One cap a year closes the rear of a tubular camera pod, 80 mm outside, at 2.2 m depth in fresh water, and also carries the cable entry and the camera's tray. From the tube's end inward, the bore is 74 mm for 10 mm, tapers over 3 mm and is then 72 mm until 30 mm; three M4 set screws, 6 mm long and flush outside, come through the tube's wall 4.7 mm from its end, 120° apart, and must fix the cap's angle. The cable entry has an M16 stem 47 mm long on the pod's axis, an O-ring under its head outside and a 5 mm nut inside, while the tray's foot is held by two M3 screws 16 mm either side of the axis and 20.5 mm below it.

The cap is round with sealing surfaces on its outside, so it is turned from stainless bar, polished, and then drilled.

A flange of 80 mm, 10 mm thick, meets the tube's end and gives the cable entry's O-ring a flat face. Behind it the spigot is 29 mm long. Its first land is 73.8 mm, its second 71.94 mm, to suit the stepped bore.

Two grooves, 4 mm wide with a 67.2 mm root, hold 3 mm O-rings at 20% squeeze. Water pushes the cap in with only 0.0216 × 4072 = 88 N, so the set screws mainly hold position. They enter three pointed dimples and not a groove, which fixes the angle and keeps the camera upright. The dimples are alike, so the cap would also lock 120° out: it must go in with the tray's screws beside the lowest set screw.

A 16.2 mm hole takes the stem, and two blind M3 threads hold the tray without a leak path.

CAD program (FreeCAD, mm):

```python
"""Pod rear cap. z runs from the tube's end into the tube, and y is up."""

import math
import FreeCAD as App
import Part
from FreeCAD import Vector

BREAK = 0.5  # lead-in
POD_D = 80
POD_SEAT = 72
CAP_T = 10
POD_SPIGOT = 29
POD_LOCK = (2.5, 4.4)
POD_LOCK_D = 68
POD_GROOVES = (15, 22)
POD_GROOVE_W = 4
POD_GROOVE_D = 67.2
POD_MOUTH = 74
POD_MOUTH_L = 10
DIMPLE_D, DIMPLE_POINT = 4.2, 1.3  # seat of an M4 set screw, and how far its point lies under the screw's tip
CAMERA = 29
TRAY_H = 12
TRAY_SCREW = (16, -(CAMERA + TRAY_H) / 2)
PITCH = {3: 0.5, 4: 0.7, 5: 0.8, 6: 1, 8: 1.25, 12: 1.75, 16: 1.5, 24: 3}
CORE = {3: 2.5, 4: 3.3, 5: 4.2, 6: 5, 8: 6.8, 12: 10.2, 16: 14.5, 24: 21}
Z = Vector(0, 0, 1)


def ring(diameter, count, start=0):
    return [(diameter / 2 * math.cos(a), diameter / 2 * math.sin(a)) for a in (math.radians(start + 360 * k / count) for k in range(count))]


def blind(at, along, d, depth):
    """A hole that ends in the drill's cone."""
    point = 0.3 * d
    clear = 1
    return [
        Part.makeCylinder(d / 2, depth - point + clear, at - along * clear, along),
        Part.makeCone(d / 2, 0.05, point, at + along * (depth - point), along),
    ]


def tapped(at, along, size, thread):
    return [
        Part.makeCylinder(CORE[size] / 2, thread + 2 * PITCH[size], at, along),
        Part.makeCylinder(size / 2, thread, at, along),
    ]


def half_section(*points):
    """Radius and height of each corner of a turned piece."""
    corners = [Vector(r, 0, z) for r, z in points]
    return Part.Face(Part.makePolygon(corners + corners[:1]))


def groove(root, z, width):
    """Section of a groove from z upward, open to the outside."""
    return half_section((root / 2, z), (root / 2 + 10, z), (root / 2 + 10, z + width), (root / 2, z + width))


def steps(*lands, edge=BREAK):
    """Outside of a turned piece from lands (diameter, from, to) in rising order; each outer corner is chamfered."""
    points = []
    for k, (d, low, high) in enumerate(lands):
        r = d / 2
        points += [(r - edge, low), (r, low + edge)] if k == 0 or lands[k - 1][0] < d - 2 * edge else [(r, low)]
        points += [(r, high - edge), (r - edge, high)] if k == len(lands) - 1 or lands[k + 1][0] < d - 2 * edge else [(r, high)]
    return points


def turned(outside):
    return half_section(*outside, (0, outside[-1][1]), (0, outside[0][1]))


LOCK_AT = POD_LOCK[0] + POD_LOCK[1] / 2
LOCK_WAYS = [Vector(x, y, 0) for x, y in ring(2, 3, 30)]
SPIGOT_GROOVES = [(POD_GROOVE_D, z, POD_GROOVE_W) for z in POD_GROOVES]  # from the barrel's end inward
LOCK_LAND, LOCK_LAND_L, SEAL_LAND = POD_MOUTH - 0.2, POD_MOUTH_L - 0.5, POD_SEAT - 0.06
REAR_CAP = steps((POD_D, -CAP_T, 0), (LOCK_LAND, 0, LOCK_LAND_L), (SEAL_LAND, LOCK_LAND_L, POD_SPIGOT))
TRAY_SCREWS = [(s * TRAY_SCREW[0], TRAY_SCREW[1]) for s in (-1, 1)]


def make_pod_rear_cap():
    part = turned(REAR_CAP).revolve(Vector(0, 0, 0), Z, 360)
    for cut in SPIGOT_GROOVES:
        part = part.cut(groove(*cut).revolve(Vector(0, 0, 0), Z, 360))

    holes = [Part.makeCylinder(16.2 / 2, CAP_T + POD_SPIGOT, Vector(0, 0, -CAP_T), Z)]
    for x, y in TRAY_SCREWS:
        holes += tapped(Vector(x, y, POD_SPIGOT), Z * -1, 3, 8)
    for way in LOCK_WAYS:
        holes += blind(way * (LOCK_LAND / 2) + Z * LOCK_AT, way * -1, DIMPLE_D, (LOCK_LAND - POD_LOCK_D) / 2 + DIMPLE_POINT)
    for hole in holes:
        part = part.cut(hole)
    return part.removeSplitter()


result = make_pod_rear_cap()
Part.show(result)
```
